A 14.5 kg RF matching unit stands on this plate, which bolts to a plasma source's flat, bare lid in 15 to 40 °C air, carries everything inside and returns 38.7 A; 300 are needed a year. From the centre of the lid face, the lid's M5 threads lie at (±70, ±151) and (±210, ±151), the case covers 540 x 292 mm, and 28.3 mm output sleeves pass at x 0 and -51, each in a collar with three M4 screws on a 40 mm circle, the first toward -y, pulling up to 344 N. Inside parts have M4 threads: rails at x 0, ±90 and ±180, y ±136, and (±110.5, ±133); end walls (±257.5, ±44 and ±132); tunnel walls (±144.5, -57 and -118.5); coils (±186, -77) and (±241, 45.5); pillars (±122, ±96); strap blocks, two each 18 mm apart, about (±194, 42.5), (±151, 12.5) and (±112.5, 2), rising outward at 25, 45 and 0°.

The plate has to lie flat on the lid and conduct into it, so no screw head may stand proud of it. All 46 screws for the inside parts enter from the lid side in 9.4 mm countersinks. These are 2.45 mm deep, which leaves 2.55 mm of straight hole in a 5 mm plate.

The same 5 mm gives the collar screws their thread. 344 N over about π × 4 × 5 / 2 = 31 mm² is 11 MPa, low for aluminium 6061-T6.

The plate is 314 mm deep, so it passes the case by 11 mm on each side. The M5 holes sit in these margins, centred 5 mm from the panels, with 3.25 mm of metal outside them. The 28.5 mm sleeve holes leave 0.1 mm all round.

Every hole goes straight through, which suits a laser-cut blank that is then milled, drilled and tapped. A conductive conversion coat keeps the contact with the lid.

The part in FreeCAD (millimetres):

```python
"""Base plate, drawn with its lid face up. The centre of that face is at (0, 0, 185), and the inside parts lie below."""

import math

import FreeCAD as App
import Part
from FreeCAD import Vector

WIDTH, DEPTH, HEIGHT = 540, 292, 185
PLATE = 5
OVERHANG = 11
CEILING = HEIGHT - PLATE
CLEAR = {2: 2.4, 2.5: 2.9, 3: 3.4, 4: 4.5, 5: 5.5, 6: 6.6}
COUNTERSINK = {2: 4.4, 2.5: 5.5, 3: 6.3, 4: 9.4}
EDGE = 0.3
POST_XS = (0, -51)
COLLAR_PCD = 40
SLEEVE_HOLE = 28.5
TUNE_Y = -77
BLOCK_PITCH = 18
BLOCKS = [(194, 42.5, 25), (151, 12.5, 45), (112.5, 2, 0)]  # x, y, angle
COIL_TURNS = 7
COIL_PITCH = 17.5
COIL_X, COIL_REACH = 213.5, 27.5
COIL_ENDS = [(COIL_X - COIL_REACH, TUNE_Y), (COIL_X + COIL_REACH, TUNE_Y + COIL_TURNS * COIL_PITCH)]
DOWN = Vector(0, 0, -1)


def on_base(points, z=HEIGHT):
    return [Vector(x, y, z) for x, y in points]


def both(places):
    """The places of the right-hand side, then their twins on the left."""
    return places + [Vector(-p.x, p.y, p.z) for p in places]


def around(places, points):
    return [place + Vector(x, y, 0) for place in places for x, y in points]


def ring(diameter, count, start=0):
    angles = [math.radians(start + i * 360 / count) for i in range(count)]
    return [(diameter / 2 * math.cos(a), diameter / 2 * math.sin(a)) for a in angles]


RAIL_XS = range(-180, 181, 90)
RAIL_Y = 136
RAIL_TOP = on_base([(x, -RAIL_Y) for x in RAIL_XS]) + both(on_base([(110.5, -133)]))
END_TOP = on_base([(257.5, y) for y in (-132, -44, 44, 132)])
WALL_TOP = on_base([(144.5, -118.5), (144.5, -57)])
MOUNTING_HOLES = on_base([(x, y) for x in range(-210, 211, 140) for y in (-151, 151)])
PILLARS = both(on_base([(122, -96), (122, 96)]))
COIL_POSTS = both(on_base(COIL_ENDS))
STRAP_BLOCKS = [
    App.Placement(Vector(x, y, HEIGHT), App.Rotation(Vector(0, 0, 1), angle)) for x, y, angle in BLOCKS
]
BLOCK_HOLES = [Vector(-BLOCK_PITCH / 2, 0, 0), Vector(BLOCK_PITCH / 2, 0, 0)]
BLOCK_SCREWS = both([block.multVec(hole) for block in STRAP_BLOCKS for hole in BLOCK_HOLES])
SUPPORT_SCREWS = COIL_POSTS + PILLARS
RAIL_SCREWS = RAIL_TOP + [Vector(-p.x, -p.y, p.z) for p in RAIL_TOP]
BASE_SCREWS = RAIL_SCREWS + BLOCK_SCREWS + SUPPORT_SCREWS + both(WALL_TOP + END_TOP)
POSTS = on_base([(x, 0) for x in POST_XS])
COLLAR_HOLES = ring(COLLAR_PCD, 3, -90)


def holes(places, diameter, depth=2 * PLATE):
    return [Part.makeCylinder(diameter / 2, depth, place, DOWN) for place in places]


def countersinks(places, size):
    radius = COUNTERSINK[size] / 2
    # at 90 degrees the cone is as deep as its radius
    return [
        hole.fuse(Part.makeCone(radius, 0, radius, place, DOWN))
        for hole, place in zip(holes(places, CLEAR[size]), places)
    ]


width, depth = WIDTH, DEPTH + 2 * OVERHANG
plate = Part.makeBox(width, depth, PLATE, Vector(-width / 2, -depth / 2, CEILING))
# only the upright edges are as short as the plate is thick
plate = plate.makeFillet(8, [e for e in plate.Edges if e.Length < 2 * PLATE])
plate = plate.makeChamfer(EDGE, [e for e in plate.Edges if e.Length > 2 * PLATE])

plate = plate.cut(holes(POSTS, SLEEVE_HOLE))
plate = plate.cut(holes(around(POSTS, COLLAR_HOLES), 4))
plate = plate.cut(holes(MOUNTING_HOLES, CLEAR[5]))
plate = plate.cut(countersinks(BASE_SCREWS, 4))

result = plate
Part.show(result)
```
